The ball nut behind a router's spindle is oiled by hand, and the gun can't get in between the hoses. We want a part on the spindle's plate that brings the nipple up.

The plate's top has an M6 x 1 thread, 12 mm deep, 13 mm behind its front face, which leads to the nut. A sheet cover passes 22 mm behind that front face as the head goes up. The nipple has an M6 x 1 thread 5.5 mm long, and its seat must be at least 55 mm above the plate for the gun's head. Oil comes at about 2 bar. Wood dust settles on everything, and the pipe gets handled every week. One per machine, 300 a year.

A round piece with a thread at each end is a lathe job. Phosphor bronze does not rust, so it needs no coating that handling would wear off.

The pipe is 10 mm in diameter, which leaves 4 mm to the passing cover, and stands 64 mm above the plate. Its lower thread is 8 mm long, with a relief under the shoulder so that the shoulder seats flat on the plate.

A 3 mm hole right through would be 72 mm deep, 24 times its diameter. So a 5 mm drill, the core size of M6, goes down 50 mm from the top, and the 3 mm hole has only the last 20 or so to run. The same 5 mm hole is tapped for 8 mm to take the nipple, and leaves a wall of 2.5 mm below it. The pipe is turned in two set-ups, one from each end.

CAD program (FreeCAD, mm):

```python
"""Oil pipe. Brings the Z nut's oil nipple up beside the spindle, where a gun reaches it."""

import FreeCAD as App
import Part
from FreeCAD import Vector

OIL_D = 10
OIL_H = 64
OIL_BORE = 3
CORE = {3: 2.5, 4: 3.3, 5: 4.2, 6: 5, 8: 6.8, 10: 8.5, 12: 11, 16: 14}


def rod(d, z0, z1):
    return Part.makeCylinder(d / 2, abs(z1 - z0), Vector(0, 0, min(z0, z1)))


OIL_THREAD_L, OIL_CUP_D, OIL_CUP_H, OIL_RELIEF = 8, CORE[6], 50, (4.7, 2)


def make_ring(outer, inner, z0, z1):
    ring = rod(outer, z0, z1)
    if inner:
        ring = ring.cut(rod(inner, z0, z1))
    return ring


pipe = rod(OIL_D, 0, OIL_H).fuse(rod(6, -OIL_THREAD_L, 0)).removeSplitter()
ends = [
    e for e in pipe.Edges
    if isinstance(e.Curve, Part.Circle)
    and (abs(e.CenterOfMass.z + OIL_THREAD_L) < 1e-4 or abs(e.CenterOfMass.z - OIL_H) < 1e-4)
]
pipe = pipe.makeChamfer(0.5, ends)
pipe = pipe.cut(make_ring(OIL_D, OIL_RELIEF[0], -OIL_RELIEF[1], 0))
pipe = pipe.cut(rod(OIL_BORE, -OIL_THREAD_L, OIL_H))
floor = OIL_H - OIL_CUP_H
tip = 0.3 * OIL_CUP_D
pipe = pipe.cut(rod(OIL_CUP_D, floor, OIL_H))
pipe = pipe.cut(Part.makeCone(0, OIL_CUP_D / 2, tip, Vector(0, 0, floor - tip)))
pipe = pipe.cut(rod(6, OIL_H - OIL_THREAD_L, OIL_H))  # M6 for the nipple

result = pipe.removeSplitter()
Part.show(result)
```
